Carries and insulates one coil on a tooth of a 200 V servo motor's stator. Twelve stand in a circle, 30° apart. Radii are from the motor axis.

- Slides from outside over a tooth of stacked sheet, 5.9 mm wide and 44 mm long, and stands on its flat shoe at 24.4 mm.
- A ring closes the outside, with flats at 33.65 mm.
- It holds 37 turns of 0.7 mm wire in up to five layers, 0.72 mm a layer.
- At the rear, a circuit board rests on it 5 mm beyond the stack. In front there is 5.5 mm of room.
- The winding reaches about 133 °C. The wire ends are soldered, and everything is later potted in resin.
- 720,000 a year.

Space round the tooth decides how much copper fits, so every wall is about 0.8 mm. That insulates 200 V easily, and PPS-GF40 flows into such walls and stays stiff at 133 °C and beside a soldered joint.

The window is 6.24 mm wide at the shoe and narrows with the draft to 6.05 mm, so it still slides over a 5.9 mm tooth. The part is 9.1 mm high and ends 0.15 mm short of the ring.

The two flanges differ because the slot is a wedge. The inner one is 12.7 mm wide, which leaves about 0.36 mm to its neighbour. The outer one is 15.2 mm and reaches 3.7 mm beyond the barrel, just over five layers (3.6 mm). The flanges are 54 mm long, 5 mm past the stack at each end, which puts the board at its height. The barrel's corners have a 1.1 mm radius to spare the enamel.

The part in build123d (millimetres):

```python
"""Bobbin."""

import math
from build123d import *

MOULD_DRAFT = 0.6
CORE_L = 44
TOOTH_W = 5.9
BOBBIN_H, BOBBIN_WALL, BOBBIN_OVERHANG = 9.1, 0.8, 5
BOBBIN_PLAY, STACK_PLAY = 0.34, 0.6
BARREL_W, BARREL_L, BARREL_R = 7.8, CORE_L + 2.2, 1.1
INNER_FLANGE_W, OUTER_FLANGE_W = 12.7, 15.2


def slope(degrees):
    return math.tan(math.radians(degrees))


def shape(corners, plane=Plane.XY):
    """A face through corners; a third number rounds its corner."""
    with BuildSketch(plane) as face:
        turning = sum(a[0] * b[1] - a[1] * b[0] for a, b in zip(corners, [*corners[1:], corners[0]]))
        Polygon(*[c[:2] for c in (corners if turning > 0 else corners[::-1])], align=None)
        for radius in {c[2] for c in corners if len(c) > 2}:
            fillet([face.vertices().sort_by_distance((*c[:2], 0))[0] for c in corners if c[2:] == (radius,)], radius)
    return face.sketch


def bobbin_body():
    """The bobbin stands on the tooth's shoe: Z points away from the motor's axis, Y along it."""
    length, lean = CORE_L + 2 * BOBBIN_OVERHANG, slope(MOULD_DRAFT)
    with BuildPart() as body:
        for width, z, way in ((INNER_FLANGE_W, 0, 1), (OUTER_FLANGE_W, BOBBIN_H, -1)):
            half, edge = width / 2, z + way * BOBBIN_WALL
            extrude(shape([(-half, z), (half, z), (half, edge), (0, edge + way * half * lean), (-half, edge)], Plane.XZ), length / 2, both=True)
        with BuildSketch():
            RectangleRounded(BARREL_W, BARREL_L, BARREL_R)
        extrude(amount=BOBBIN_H)
    return body.part


def bobbin_window():
    with BuildPart() as window:
        with BuildSketch():
            Rectangle(TOOTH_W + BOBBIN_PLAY, CORE_L + STACK_PLAY)
        extrude(amount=BOBBIN_H, taper=MOULD_DRAFT)
    return window.part


with BuildPart() as bobbin:
    add(bobbin_body())
    add(bobbin_window(), mode=Mode.SUBTRACT)

result = bobbin.part
```
